The nose of a light classroom robot rests on a loose acetal ball, 8 mm across, that must roll freely in every direction and stay in when the robot is lifted. This housing holds the ball under a flat plate whose underside is 8 mm above the floor, with the ball's centre 4 mm below that face. The plate has a 13 mm hole on the ball's axis; it is nominally 3 mm thick, but sheets run from 2.3 to 3.7 mm. Pupils push the housing in from below by hand, without glue or tools. The ball carries 0.4 N in use and 50 N when a child leans on the nose. The yearly need is 2,000, from a press without side cores.

The ball has to snap in and then slide without grease, so I choose polypropylene: it is slippery and springs back. The socket is 8.2 mm across. Its lip closes to 7.72 mm, 0.14 mm over the ball on each side, and stretches 3.6 per cent as the ball passes. A sleeve round the ball's core draws back first, so the lip has room to spring off; everything pulls along the axis.

A 1 mm dome takes the ball's thrust, and a 15 mm flange passes it to the plate's underside: 50 N on 44 mm² is 1.1 MPa. The push-in fit therefore only has to stop the housing from falling out.

The hollow stem is 12.8 mm across. Three ribs on it are squeezed 0.12 mm each. Their full height is only 2 mm long, inside even the thinnest sheet, so the grip hardly depends on plate thickness. The mouth clears the floor by 2.2 mm.

CAD program (CadQuery, mm):

```python
"""Caster housing."""

import math
import cadquery as cq

WHEEL_D = 32
LEAD_IN = 0.4
MOTOR_H = 10
PLATE_T = 3
AXLE_Z = WHEEL_D / 2
DECK_Z = AXLE_Z - MOTOR_H / 2
PLATE_Z = DECK_Z - PLATE_T
CASTER_HOLE = 13
STEM_H, STEM_WALL, STEM_PLAY, STEM_DRAFT = 8.2, 0.8, 0.2, 0.5
STEM_RIBS, STEM_RIB_D, STEM_CRUSH = 3, 0.6, 0.12  # a push fit: the hole squeezes each rib by this much
STEM_RIB_L, STEM_RIB_LEAD = 2, 1.5  # the grip lies within the thinnest sheet, 2.3, so that the plate's thickness doesn't matter
FLANGE_D, FLANGE_T = 15, 1
SOCKET_D = 10.4
BALL_D, BALL_PLAY, DOME_T = 8, 0.2, 1
LIP_D, LIP_DROP = 7.72, 1.8  # the lip that keeps the ball in, under its middle

middle, seat = BALL_D / 2 - PLATE_Z, (BALL_D + BALL_PLAY) / 2
root, lean = (CASTER_HOLE - STEM_PLAY) / 2, STEM_H * math.tan(math.radians(STEM_DRAFT))
mouth = middle - LIP_DROP
dome = seat + DOME_T  # the dome that the ball bears on


def on_dome(angle):
    """The point of the dome's outside at this angle above the ball's middle."""
    return dome * math.cos(math.radians(angle)), middle + dome * math.sin(math.radians(angle))


housing = (
    cq.Workplane("XZ")
    .moveTo(LIP_D / 2, mouth)
    .lineTo(math.sqrt(dome**2 - LIP_DROP**2), mouth)
    .threePointArc(on_dome(-10), (SOCKET_D / 2 - 0.1, middle))
    .lineTo(SOCKET_D / 2, -FLANGE_T)
    .lineTo(FLANGE_D / 2, -FLANGE_T)
    .lineTo(FLANGE_D / 2, 0)
    .lineTo(root, 0)
    .lineTo(root - lean, STEM_H - LEAD_IN)
    .lineTo(root - lean - 0.2, STEM_H)
    .lineTo(root - STEM_WALL, STEM_H)
    .lineTo(root - STEM_WALL - lean, 0)
    .lineTo(math.sqrt(dome**2 - middle**2), 0)
    .threePointArc(on_dome(70), (0, middle + dome))
    .lineTo(0, middle + seat)
    .threePointArc((seat, middle), (LIP_D / 2, middle - math.sqrt(seat**2 - (LIP_D / 2) ** 2)))
    .close()
    .revolve(360, (0, 0, 0), (0, 1, 0))
)
# the inner corners at the flange: around the dome, inside the stem and under the flange
inner = root - 0.5
housing = housing.edges(
    cq.selectors.BoxSelector((-inner, -inner, -FLANGE_T - 0.1), (inner, inner, 0.1), boundingbox=True)
).fillet(0.4)

rib = (
    cq.Workplane("XZ")
    .polyline([
        (0, 0),
        (STEM_RIB_D / 2, 0),
        (STEM_RIB_D / 2, STEM_RIB_L),
        (0.02, STEM_RIB_L + STEM_RIB_LEAD),  # lead-in
        (0, STEM_RIB_L + STEM_RIB_LEAD),
    ])
    .close()
    .revolve(360, (0, 0, 0), (0, 1, 0))
    .val()
)
ribs = (
    cq.Workplane("XY")
    .polarArray(CASTER_HOLE / 2 + STEM_CRUSH - STEM_RIB_D / 2, 90, 360, STEM_RIBS)
    .eachpoint(lambda loc: rib.moved(loc))
)

result = housing.union(ribs)
```
